Datum: robot upright, x right, y forward, z up, mm; hip axis along y at x −32, z 63.

- Front half of a toy robot's hollow left leg. The rear half meets it at y 3.55.
- Hip hub: a tongue 12 × 2.4, centred on y 3.55, points down and 22° outward. It narrows to a 4.6 round nose that ends 18 from the axis and takes a 2.2 × 8 screw in its end.
- A fixed lug (y 18.6 to 20.4, spreading ±26.5° about the hip axis) and a gear sector (its neck 3.8 wide, y 13.2 to 17) enter the hip from above and inside, 50° up. The leg swings ±26°, and the sector may slip through that whole range.
- The pelvis leaves a radius of 12.4 round the hip.
- The shoe is screwed on from below at (−51, 15.4), z 25.
- Two 0.9 leads run from hip to shoe.
- Loads: 2.45 N standing, 0.22 N m drive torque, 30 N from a child.
- Indoors; 100,000 a year.

Leads must run through the leg and a tongue must be held in it, so it is split lengthwise. This half is an ABS moulding with 1.6 mm walls, 1.3 mm at the barrel's domed end, cemented to the rear half. Two 1.8 mm pegs at the seam set the halves to each other.

The top is a barrel of 12 mm radius, 0.4 mm inside the pelvis's opening, with a domed front end. A window of about ±67° faces up and inward. It is wide enough for the lug, and for the sector's neck when the drive slips.

Two ribs cross the leg below the barrel. The first is notched for the tongue with 0.05 mm of play a side and carries the drive torque. The second, 18 mm from the axis, is the seat for the screw that pulls the leg onto the hub.

At the foot, a post with a 1.7 mm hole, 7 mm deep, takes the shoe's screw. The leg widens toward the shoe.

CAD program (CadQuery, mm):

```python
"""Left leg front."""

import math
import cadquery as cq

WALL = 1.6
SHUT_OFF = 3.5  # the lean of edges along which steel shuts on steel
ROOT_R = 0.5
END_PLAY = 0.15
PILOT = 1.7
CLEAR = 2.5
BOSS_D = 4.6
HIP_X = 32
HIP_Z = 63
FRAME_Y1 = 2.2
HIP_TRAIN = (130, 27, 84, 234)  # from each shaft to the next, hip to motor, degrees from +x
TONGUE_ANGLE, TONGUE_L, TONGUE_W, TONGUE_T = 292, 18, 12, 2.4
SECTOR_TOP = 17
LEG = [(63, 24.5, 41.5, -16, 10), (55, 25.6, 50.8, -19.8, 12.8), (46, 28.6, 58.8, -22.6, 16), (36, 32.2, 64.8, -24.4, 18.5), (23, 36, 66.4, -25, 19.6)]
CUFF_Z, CUFF_PILOT, CUFF_SCREWS = 25, 7, [(51, 15.4), (51, -21)]
BARREL_R, BARREL_Y, LEG_RIB, HIP_WINDOW, SLIP_WINDOW, WINDOW_Y = 12, (-28, 16), 1.6, 59, 67, (-10, 23)
Y = cq.Vector(0, 1, 0)


def sin(angle):
    return math.sin(math.radians(angle))


def cos(angle):
    return math.cos(math.radians(angle))


def toward(angle):
    """A direction in the plane of the gears."""
    return cq.Vector(cos(angle), 0, sin(angle))


def tan(angle):
    return math.tan(math.radians(angle))


SEAM_Y = FRAME_Y1 + END_PLAY + TONGUE_T / 2  # where the halves of a leg meet


def across(x, y, z, x_dir=(1, 0, 0)):
    """The plane at y; what is raised from it grows toward +y."""
    return cq.Plane(origin=(x, y, z), xDir=x_dir, normal=Y)


def inset(points, by):
    """A polygon with every side moved inward."""
    turn = math.copysign(1, sum(a[0] * b[1] - a[1] * b[0] for a, b in zip(points, points[1:] + points[:1])))
    out = []
    for a, b, c in zip(points[-1:] + points[:-1], points, points[1:] + points[:1]):
        p, q = (cq.Vector(s[1] - t[1], t[0] - s[0], 0).normalized() * turn for s, t in ((a, b), (b, c)))
        move = (p + q) * (by / (1 + p.dot(q)))
        out.append((b[0] + move.x, b[1] + move.y))
    return out


def raised(plane, length, width, height, slope):
    """A rectangle raised from a plane, widening with draft."""
    wider = 2 * slope * height
    return (
        cq.Workplane(plane)
        .rect(length, width)
        .workplane(offset=height)
        .rect(length + wider, width + wider)
        .loft(ruled=True)
    )


def arch(z, a0, a1, height, full=(2, 2), foot=0.0, lean=0.02):
    """Half a section, from a0 over its crown to a1; full: 2 is an ellipse, more is squarer."""
    middle, half, points = (a0 + a1) / 2, (a1 - a0) / 2, []
    for k in range(13):
        c, s, n = cos(180 - 15 * k), abs(sin(15 * k)), full[k > 6]
        r = (abs(c) ** n + s ** n) ** (-1 / n)
        points.append(cq.Vector(middle + (half - lean * height * s * r) * c * r, SEAM_Y + foot + (height - foot) * s * r, z))
    ways = [cq.Vector(lean * height * 0.26, way * (height - foot) * 0.26, 0) for way in (1, -1)]
    crown = cq.Edge.makeSpline(points, tangents=ways, parameters=list(range(13)), scale=False)
    return cq.Wire.assembleEdges([crown, cq.Edge.makeLine(points[-1], points[0])])


def one(shape):
    return max(shape.Solids(), key=lambda s: s.Volume())


def creases(body, where, outside=True):
    """The edges where its faces meet at an angle and whose middle lies where: outside ones, or inside ones."""
    found = []
    for edge in body.Edges():
        middle = edge.positionAt(0.5)
        faces = edge.ancestors(body, "Face").Faces()
        if len(faces) != 2 or not where(middle):
            continue
        a, b = (face.normalAt(middle).normalized() for face in faces)
        if a.cross(b).Length <= sin(12):
            continue
        # a step out from one face and back behind the other leaves the body only at an outside edge
        if body.isInside(middle + (a - b).normalized() * 0.02) != outside:
            found.append(edge)
    return found


def blended(body, radius, where, outside=True):
    """Rounds the creases whose middle lies where. The outside edges of a hollow become the inside corners of the piece."""
    body = one(body.val())
    return one(body.fillet(radius, creases(body, where, outside)))


def along_leg(r, t=0.0):
    """x and z of a point r down the leg from the hip axis, and t across."""
    p = cq.Vector(HIP_X, 0, HIP_Z) + toward(TONGUE_ANGLE) * r + toward(TONGUE_ANGLE + 90) * t
    return p.x, p.z


def leg_body(by=0.0):
    sections = []
    for k, (z, x0, x1, _, y1) in enumerate(LEG):
        a, b = LEG[max(k - 1, 0)], LEG[min(k + 1, len(LEG) - 1)]
        thick = [by * math.hypot(1, (a[i] - b[i]) / (a[0] - b[0])) for i in (1, 2)]
        sections.append(arch(z, x0 - thick[0], x1 + thick[1], y1 - SEAM_Y + by, (4.5, 2.8), -0.5 if by < 0 else 0))
    return cq.Workplane(obj=cq.Solid.makeLoft(sections))


def barrel(by=0.0):
    """The hip barrel with its domed end, from the seam outward."""
    length = BARREL_Y[1] - SEAM_Y
    r, step, start = BARREL_R + by, length - 4.5, -0.5 if by else 0
    slope = 0.02
    cap = r - slope * length - 0.3 * (not by)
    steps = [] if by else [(r - slope * step, step), (cap + 4.5 * slope, step)]
    out = toward(HIP_TRAIN[0])
    return (
        cq.Workplane(cq.Plane(origin=(HIP_X, SEAM_Y, HIP_Z), xDir=out, normal=out.cross(Y)))
        .moveTo(cap, length)
        .threePointArc((cap * cos(45), length + cap * sin(45)), (0, length + cap))
        .polyline([(0, start), (r, start), *steps], includeCurrent=True)
        .close()
        .revolve(360, (0, 0), (0, 1))
    )


def cuff_z(y):
    """The leg's lower end, drafted for the core."""
    return CUFF_Z - 0.012 * abs(y - SEAM_Y)


def above_cuff():
    points = [(y, cuff_z(y)) for y in (SEAM_Y - 60, SEAM_Y, SEAM_Y + 60)] + [(SEAM_Y + 60, 90), (SEAM_Y - 60, 90)]
    return cq.Workplane("YZ").polyline(points).close().extrude(100)


def hip_window():  # hidden in the pelvis
    """For the lugs, the sector and the wires. It is wide enough that the clutch can slip through the leg's whole range."""
    def fan(y, half, narrower):
        angles = [HIP_TRAIN[0] + a for a in (-half, 0, half)]
        corners = inset([(HIP_X, HIP_Z)] + [(HIP_X + 25 * cos(a), HIP_Z + 25 * sin(a)) for a in angles], narrower)
        return cq.Wire.makePolygon([cq.Vector(x, y, z) for x, z in corners], close=True)

    square = SECTOR_TOP - 1  # the edges lean, and lie on a radius at square
    front = [fan(y, SLIP_WINDOW, 0.04 + (y - square) * tan(SHUT_OFF)) for y in (SEAM_Y - 1, SECTOR_TOP + 0.8)]
    front.append(fan(WINDOW_Y[1], HIP_WINDOW - 4, 0.2))
    return cq.Workplane(obj=cq.Solid.makeLoft(front, True))


def leg_half():
    wall = SEAM_Y - 1
    down = toward(TONGUE_ANGLE)

    ribs = []
    for r0 in (11.4, TONGUE_L):
        u, v = along_leg(r0 + LEG_RIB / 2, -1)
        ribs.append(raised(across(u, wall, v, down), LEG_RIB, 16, 33, 0.009))

    x, y = CUFF_SCREWS[0]
    post = raised(across(x, y - 2.1, CUFF_Z + 2), 4.2, 12, 8, 0.02)

    pegs = [(63.3, 29), (36.8, 29)]  # each on a pad that runs into the wall
    stems = [
        raised(across(u + s * 1.55, wall, z), 6.9, 3.6, 30, 0.009)
        .edges()
        .filter(lambda edge: edge.Length() > 29)
        .fillet(1.6)
        for (u, z), s in zip(pegs, (1, -1))
    ]

    hollow = barrel(-WALL).union(leg_body(-WALL))
    for tool in [*ribs, post, *stems]:
        hollow = hollow.cut(tool)
    from_hip = lambda p: math.hypot(p.x - HIP_X, p.z - HIP_Z)
    room = blended(hollow, ROOT_R, lambda p: from_hip(p) > BARREL_R - 1 and p.y > SEAM_Y and p.z > CUFF_Z)

    shell = blended(
        leg_body().intersect(above_cuff()).union(barrel()),
        ROOT_R,
        lambda p: p.z < HIP_Z - 2 and p.x > HIP_X - BARREL_R / 2,
        outside=False,
    )

    # the tongue with its boss and screw
    tongue = cq.Plane(origin=(HIP_X, SEAM_Y, HIP_Z), xDir=(0, -1, 0), normal=down)
    boss = cq.Workplane(tongue).workplane(offset=10).circle((BOSS_D + 0.15) / 2).extrude(TONGUE_L - 11)
    screw = cq.Workplane(tongue).workplane(offset=TONGUE_L - 1).circle((CLEAR - 0.1) / 2).extrude(4)
    u, v = along_leg(12.3)
    pocket = cq.Workplane(across(u, wall, v, down)).rect(3.4, TONGUE_W + 0.1).extrude(1 + TONGUE_T / 2 + 0.05)

    pilot = cq.Workplane("XY", origin=(x, y, CUFF_Z - 0.5)).circle(PILOT / 2).extrude(CUFF_PILOT + 0.5)
    pins = cq.Workplane("XZ", origin=(0, SEAM_Y + 0.2, 0)).pushPoints(pegs).circle(1.8 / 2).extrude(2.2)

    return (
        cq.Workplane(obj=shell)
        .cut(cq.Workplane(obj=room))
        .cut(hip_window())
        .cut(boss)
        .cut(screw)
        .cut(pocket)
        .cut(pilot)
        .union(pins)
    )


part = leg_half()

result = part.mirror("YZ")
```
